Background: in a collaborative robot arm, this part turns the line of the arm by 90°, from the elbow joint's output to the forearm tube.

Requirements, measured from where the joint's axis z crosses the tube's axis x:

- The joint ends in a spigot of 100 mm (g7), 10.5 long, whose root is at z −75. Eight radial M4 screws go into it at z −69.75, the first 22.5° from x. A 3 mm pin on the x side stands 1.5 mm proud.
- An 11 mm wide elastic band, on a 112 mm seat, covers those screws.
- The forearm tube is 80 mm outside and 74 inside, and begins at x 77. Two M3 screws, 11 mm from its end, lie 35° either side of +z.
- The joint's peak torque is 150 N m.
- Four wires pass through, so there must be no sharp edges.
- It is seen and touched, indoors.
- 50 a year.

A hollow bend between a 100 mm socket and an 80 mm tube can't be turned, and milling it from a block would leave the inside of the bend out of reach. Sand casting in A356 on one core gives both the outside and the way for the wires. A pattern is affordable at 50 a year.

The bend narrows smoothly from 115 to 80 mm. Its wall is about 4.5 mm in the middle and thickens to about 9 at both ends, where material is machined or screwed.

At the joint, the socket is bored to 100 mm, with countersunk holes for the radial screws, a slot for the pin and the band's seat. At the other end a 73.6 mm plug, 22 long, leaves 0.2 mm all round for adhesive, and takes the two M3 screws.

The wires pass from the plug's bore into the tube. A square end there would be a sharp edge in their way, so it is rounded to 1 mm, and the two screw holes are deburred where they break into the bore.

The plug is the weakest section. With its 62 mm bore, 150 N m gives 150,000 / 19,400 = 8 MPa.

The model, in CadQuery:

```python
"""Elbow."""

import math
import cadquery as cq

LEAD_IN = 0.5
SINK = 0.2  # of a countersunk head under a round face
TUBE_BOND = 0.4


class LARGE:
    """Module of J1 to J3. z runs toward the output, from the axis of the branch, which points along +x."""
    d = 116
    branch_d, branch = 115, 75
    band, neck = 11, 112  # width and seat of the band over the radial screws
    socket, pocket = 100, 96  # bores of the branch
    radial_m, radial_n = 4, 8  # screws between modules


CLOCK_D = 3
CLOCK_REACH = 2.5
CLOCK_PLAY = 0.05
TUBE_WALL = 3
FORE_TUBE_D = 80
PLUG_L = 22
PLUG_WALL = 6
PLUG_ROUND = 1  # radius where the wires leave the plug's bore
TUBE_M = 3
FORE_SCREW_IN = 11
FORE_SCREW_ANGLES = (-35, 35)
ELBOW_END, ELBOW_NECK, ELBOW_WALL = 77, 3, 4.5
CLEAR = {2.5: 2.9, 3: 3.4, 4: 4.5, 5: 5.5, 6: 6.6, 8: 9}
SUNK_HEAD = 2.24  # times the thread


def countersink(origin, m, depth, sink=0):
    """A clearance hole for an ISO 10642 screw along x, whose head lies sink under the face."""
    top, hole = SUNK_HEAD * m + 2 * sink, CLEAR[m]
    return (
        cq.Workplane("XZ", origin=origin)
        .polyline([
            (sink, 0),
            (sink, top / 2 + sink),
            ((hole - top) / 2, hole / 2),
            (-depth, hole / 2),
            (-depth, 0),
        ])
        .close()
        .revolve(360, (0, 0, 0), (1, 0, 0))
    )


def cut_socket(body, j):
    """The bore for an output flange, with the band's seat and the radial screw holes round it."""
    end, floor = -j.branch, j.band - j.branch
    bore = (
        cq.Workplane("XZ")
        .polyline([
            (0, end),
            (j.socket / 2 + LEAD_IN, end),
            (j.socket / 2, end + LEAD_IN),
            (j.socket / 2, floor),
            (0, floor),
        ])
        .close()
        .revolve(360, (0, 0, 0), (0, 1, 0))
    )
    seat = (
        cq.Workplane("XY", origin=(0, 0, end))
        .circle(j.d / 2 + 2)
        .circle(j.neck / 2)
        .extrude(j.band)
    )
    body = body.cut(bore).cut(seat)

    radial_in = (j.band - LEAD_IN) / 2
    screw = countersink((j.neck / 2, 0, end + radial_in), j.radial_m, (j.neck - j.socket) / 2 + 1, SINK)
    for k in range(j.radial_n):
        body = body.cut(screw.rotate((0, 0, 0), (0, 0, 1), (k + 0.5) * 360 / j.radial_n))

    # The slot for a spigot's pin, from the socket's end
    length = 2 * CLOCK_D + CLOCK_REACH
    slot = (
        cq.Workplane("XY", origin=(0, 0, end))
        .center(j.socket / 2 + CLOCK_REACH - length / 2, 0)
        .slot2D(length, CLOCK_D + CLOCK_PLAY)
        .extrude(radial_in + CLOCK_D / 2 + 0.5)
    )
    return body.cut(slot)


ELBOW_START = LARGE.band + ELBOW_NECK - LARGE.branch  # where the bend leaves the socket's neck
ELBOW_PLUG = FORE_TUBE_D - 2 * TUBE_WALL - TUBE_BOND
ELBOW_THROAT = FORE_TUBE_D - 2 * (TUBE_WALL + PLUG_WALL)


def elbow_bend(first_wall=0, wall=0, last_wall=0):
    """The elbow's bend, lofted through circles that narrow from the socket to the tube; with walls, the room in it."""
    big, small, steps, sections = LARGE.branch_d / 2, FORE_TUBE_D / 2, 6, []
    for k in range(steps + 1):
        angle = math.radians(90 * k / steps)
        cos, sin = math.cos(angle), math.sin(angle)
        throat = cq.Vector(ELBOW_END - (ELBOW_END - big) * cos, 0, ELBOW_START - (ELBOW_START + small) * sin)
        heel = cq.Vector(ELBOW_END - (ELBOW_END + big) * cos, 0, ELBOW_START - (ELBOW_START - small) * sin)
        less = wall + (first_wall - wall) * cos ** 12 + (last_wall - wall) * sin ** 12
        across = (throat - heel).normalized()
        plane = cq.Plane((throat + heel) * 0.5, across, across.cross(cq.Vector(0, 1, 0)))
        sections.append(cq.Workplane(plane).circle((throat - heel).Length / 2 - less).val())
    return cq.Workplane(obj=cq.Solid.makeLoft(sections))


def elbow_neck(d):
    return cq.Workplane("XY", origin=(0, 0, ELBOW_START)).circle(d / 2).extrude(-(LARGE.band + ELBOW_NECK))


def elbow_plug():
    """The plug that is bonded into the tube; the end of its bore is rounded for the wires."""
    inner, outer = ELBOW_THROAT / 2, ELBOW_PLUG / 2
    return (
        cq.Workplane("XZ", origin=(ELBOW_END, 0, 0))
        .moveTo(0, inner)
        .lineTo(0, outer)
        .lineTo(PLUG_L - 1, outer)
        .lineTo(PLUG_L, outer - 1)
        .lineTo(PLUG_L, inner + PLUG_ROUND)
        .tangentArcPoint((PLUG_L - PLUG_ROUND, inner), relative=False)
        .close()
        .revolve(360, (0, 0, 0), (1, 0, 0))
    )


part = (
    elbow_bend()
    .union(elbow_neck(LARGE.branch_d))
    .cut(elbow_bend((LARGE.branch_d - LARGE.pocket) / 2, ELBOW_WALL, (FORE_TUBE_D - ELBOW_THROAT) / 2))
    .cut(elbow_neck(LARGE.pocket))
    .union(elbow_plug())
)
part = cut_socket(part, LARGE)

tube_screw = (
    cq.Workplane("XY", origin=(ELBOW_END + FORE_SCREW_IN, 0, ELBOW_PLUG / 2))
    .circle(TUBE_M / 2)
    .extrude(-(PLUG_WALL + 1))  # deburred where they break into the bore
)
for a in FORE_SCREW_ANGLES:
    part = part.cut(tube_screw.rotate((0, 0, 0), (1, 0, 0), a))

result = part
```
